- Stiffens the edge of a drone's soft plastic battery lid, so that hinge and catch can act on it and the seal is pressed evenly.
- Datum: centre of the hatch, y toward the hinge.
- The lid's flange lies on top: 238 x 380 mm, 74 mm corners, centred at y = 2. Inside it the lid rises as a 2 mm ASA dome, 38 mm high, whose wall stands 5 mm in from the flange's edge along the sides.
- The hinge is held by two M4 screws at x = ±12.5, y = 182.5, with nuts underneath.
- A catch can press the opposite end down with up to about 82 N.
- Foam seal below: a band from 214 x 340 to 234 x 360 mm, with 55 and 65 mm corners, notched for the two nuts and squeezed from 6 to 4 mm, asking about 70 N in all.
- The hatch's raised edge stands up inside, about 208 x 334 mm with 52 mm corners at this height.
- Rain and sun. 150 needed yearly.

A plastic flange held at only two ends would bow between them and leave the seal loose along the sides. A flat metal ring bonded under it prevents this, but only together with the lid's dome. Alone, a 13 x 2 mm side of the ring, 340 mm long, would bow 4 mm with fixed ends and 19 mm with free ones under the foam's 0.067 N/mm (70 N over 1,045 mm), against a squeeze of 2 mm. Bonded to the foot of the dome's wall, it is the lower flange of a deep beam: with only 30 mm of the wall's height counted, the bow is about 0.3 mm. The bond must therefore run unbroken all round.

It is laser-cut from 2 mm 7075-T6 sheet and anodised against rain. The outside follows the flange exactly, 238 x 380 mm with 74 mm corners, so the bond reaches the edge. The opening is 212 x 338 mm, which covers the whole foam band and passes the raised hatch edge with about 2 mm on each side.

This leaves 13 mm of metal along the sides, 23 mm at the hinge and 19 mm at the catch, so the ring is widest where forces enter. Two 4.5 mm holes take the hinge screws, and their nuts bear on aluminium instead of plastic.

The part in build123d (millimetres):

```python
"""Lid rim. Bonded under the lid's flange; it takes the loads of hinge and catch, and presses the gasket evenly. The hatch's centre lies at y = 4 here, and the rim's underside at z = 0."""

from build123d import *

CLEAR = {3: 3.4, 4: 4.5}
HATCH_Y = 4
LID_FLANGE = (238, 380, 74)
FLANGE_Y = 6
RIM_IN, RIM_T = (212, 338, 54), 2
HINGE_Y = 199
HINGE_HOLES = 25
LID_SCREWS, HINGE_SCREWS = ([(x * HINGE_HOLES / 2, HINGE_Y + y * HINGE_HOLES / 2) for x in (1, -1)] for y in (-1, 1))


def lid_outline():
    with BuildSketch() as outline:
        with Locations((0, FLANGE_Y)):
            RectangleRounded(*LID_FLANGE)
        with Locations(LID_SCREWS):
            Circle(CLEAR[4] / 2, mode=Mode.SUBTRACT)
    return outline.sketch


with BuildPart() as rim:
    with BuildSketch():
        add(lid_outline())
        with Locations((0, HATCH_Y)):
            RectangleRounded(*RIM_IN, mode=Mode.SUBTRACT)
    extrude(amount=RIM_T)

result = rim.part
```
